A low-profile storage card sits at the rear of a server, on a holder that lifts straight up. This part closes the rear wall around the card and must lift out with it. Datum: centreline x = 0, rear face y = 0 with y forward, floor's underside z = 0.

- Card bracket: its face lies at y = 2 and reaches up to z = 78.8, with vents from x = -69 to -8 and z = 66 to 77. Its tab runs outward at x = -3.5 to y = -9, with a hole for M3 at y = -5.2, z = 71.3.
- Holder: a flange with its top at z = 84.4, x = -80 to -70 (flat from x = -78), from y = 4 forward.
- Fixed wall below: ends at z = 61.6. Fixed panel at the left: ends at x = -84, inner face y = 1. Fixed wall at the right: begins at x = -2, and at x = 0 above z = 81.4.
- Lid: underside z = 86.5. Stick-on contact springs, 1.5 mm high when free, must bridge to it.

Load: the card's screw and tugs on its cables. We need 2,000 a year.

The space for a wall is the 1 mm between the fixed panel and the card's bracket, so 1 mm galvanised sheet fits exactly. It is punched, then folded three ways.

The top flange, at z = 85.4, lies on the holder's flange and is welded there, so wall, holder and card lift as one. It leaves 1.1 mm under the lid, which squeezes the 1.5 mm contact springs by 0.4 mm.

A lug stands out to the rear beside the bracket's tab. It has a drawn collar tapped M3, because the sheet alone would give only two turns of thread.

A window 60 x 11 mm uncovers most of the bracket's vents. That leaves a strip under 5 mm high below it, so the lower edge is folded outward as a 6 mm sill to stiffen it. The sill clears the fixed wall by 0.4 mm. At the left the sheet runs 9.5 mm behind the fixed panel and closes the gap without a fastener.

At the top right the sill ends at x = -8, and the lug goes on only up to z = 77.3. A wall that stopped there too would leave a hole between the bracket's top and the lid, 7.7 mm high and 6 to 8 mm wide. So wall and top flange run on to x = -2.5 above z = 79.3, which clears the bracket and the fixed wall by 0.5 mm. Where the fixed wall steps back, above z = 81.4, a slot 2.5 mm wide and 5.1 mm high stays open below the lid.

The top flange has no punched tongues: they would lie flat, 1.1 mm below the lid, and only the stick-on springs reach it. Left of the window the sheet stays whole, since the bracket has no vents there.

CAD program (CadQuery, mm):

```python
"""Card wall. The rear wall at the storage card. It lifts out with the card and its riser."""

import cadquery as cq

T = 1  # sheet, and inside bend radius
BEND = 2 * T
LAP = 12  # welding flanges
M3 = 3
COLLAR_H = 1
PORT_X = 84  # half the gap between the rear panels
TRAY_X = 93.5
SILL_X, SILL_Z = (-82, -8), 62
CORNER_X, CORNER_Z = -2.5, 79.3  # the wall runs on over the card's bracket, 0.5 clear of it and of the fixed wall
LP_Z = 77.3
LP_TAB_X, LP_TAB_Y = -3.5, -9
LP_SCREW = (LP_TAB_X, LP_TAB_Y + 3.8, LP_Z - 6)
CAGE_Z = 85.4


def about(middle, size):
    return middle - size / 2, middle + size / 2


def fold(plane, origin, path, length):
    """Sheet bent square at the corner of a path, which has the metal on its left."""
    start, corner, end = (cq.Vector(*p) for p in path)
    a = (start - corner).normalized() * T
    b = (end - corner).normalized() * T
    inner = corner + a + b
    section = cq.Workplane(plane, origin=origin)
    sheet = section.polyline([start, corner, end, end + a, inner, start + b]).close().extrude(length)
    for point, radius in ((corner, 2 * T), (inner, T)):
        middle = section.plane.toWorldCoords(point + cq.Vector(0, 0, length / 2))
        sheet = sheet.edges(cq.selectors.NearestToPointSelector(middle.toTuple())).fillet(radius)
    return sheet


z = about(LP_SCREW[2], 12)

flange = fold("YZ", (-PORT_X, 0, 0), [(LAP + T, CAGE_Z), (T, CAGE_Z), (T, CORNER_Z)], CORNER_X + PORT_X)
sill = fold("YZ", (SILL_X[0], 0, 0), [(-4, SILL_Z), (BEND, SILL_Z), (BEND, z[1])], SILL_X[1] - SILL_X[0])
tab = fold("XY", (0, 0, z[0]), [(LP_TAB_X, LP_TAB_Y), (LP_TAB_X, BEND), (SILL_X[1] - T, BEND)], z[1] - z[0])
web = cq.Workplane("XY", origin=(-TRAY_X, T, z[0])).box(
    SILL_X[1] + TRAY_X, T, CAGE_Z - 2 * BEND - z[0], centered=False
)
wall = flange.union(web).union(sill).union(tab)

# The window over the bracket's vents
wall = wall.cut(cq.Workplane("XZ", origin=(-41.5, T, 72.2)).rect(60, 11).extrude(-T))

# A drawn collar, tapped M3, behind the tab
screw = cq.Workplane("YZ", origin=LP_SCREW)
wall = wall.union(screw.workplane(offset=-T).circle((M3 + T) / 2).extrude(-COLLAR_H))
wall = wall.cut(screw.circle(M3 / 2).extrude(-T - COLLAR_H))

result = wall
```
